Four M6 screws hold a live wire feeder above an earthed steel shelf on a robot arm. They come from below, so each one would connect the feeder to the shelf. Design the part that stops this.

The shelf is 6 mm thick, with an 11 mm hole for each screw. On its upper side a separate insulating spacer, 24 mm across, covers the hole and must keep bearing on the shelf. Under the screw head lies a steel washer, 12 mm across. The clamping force is about 5 kN, and the joint is shaken whenever the arm stops. Expect grinding dust. Quantity: 1,600 a year.

The screw could touch the shelf in two places, at the wall of the hole and under the washer, so the part is a collar with a flange.

The collar is 10.5 mm across and goes 5.5 mm up into the 11 mm hole. It centres the screw and stops 0.5 mm below the shelf's top, so the clamping force goes through the shelf and not through the collar.

The flange is 25 mm across and 3 mm thick. It is drawn for a heavy steel washer, 17 mm across and 3 mm thick, and stands 4 mm out beyond it all round, so dust has to bridge 7 mm from washer to shelf.

Under that washer 5 kN presses on about 186 mm², or 27 MPa. Phenolic laminate carries that with little creep, where a soft plastic would let the screw loosen. Turning from rod suits so small a round part. The bore is 6.6 mm.

The 12 mm washer is too small for this flange. It overlaps the edge of the 11 mm hole by only 0.5 mm, so three quarters of its area, with about 3.8 kN, press over the hole. That shears the 3 mm flange at about 36 MPa and bends it too, and laminate can split between its layers at that. So the designer of the screw joint is asked for the heavy washer in its place, and the part must not be made before that is agreed. It overlaps the edge by 3 mm, so only 29% of its area, with about 1.5 kN, presses over the hole. That shears the flange at about 14 MPa, and 3 mm of steel keeps it from bending much. The 45 mm screw still reaches 11 mm into the feeder.

The model, in FreeCAD:

```python
"""Screw insulator. z = 0 is the shelf's underside and z points down, so the collar, which goes up into the hole, lies at negative z."""

import FreeCAD as App
import Part
from FreeCAD import Vector

# keeps a feeder screw off the shelf; the flange suits a heavy washer, 17 across and 3 thick
start = -5.5
outside = [(10.5, 0), (25, 3)]  # steps: (diameter, where it ends)
inside = [(6.6, 3)]
chamfer = 0.3

(collar, underside), (flange, end) = outside
bore = inside[0][0]

# The outer and the inner line of the turned piece, as (radius, z), with its outside corners broken.
outer = [
    (collar / 2 - chamfer, start),
    (collar / 2, start + chamfer),
    (collar / 2, underside),
    (flange / 2 - chamfer, underside),
    (flange / 2, underside + chamfer),
    (flange / 2, end - chamfer),
    (flange / 2 - chamfer, end),
]
inner = [
    (bore / 2 + chamfer, start),
    (bore / 2, start + chamfer),
    (bore / 2, end - chamfer),
    (bore / 2 + chamfer, end),
]

profile = [Vector(r, 0, z) for r, z in outer + inner[::-1]]
section = Part.Face(Part.makePolygon(profile + profile[:1]))

result = section.revolve(Vector(0, 0, 0), Vector(0, 0, 1), 360)
Part.show(result)
```
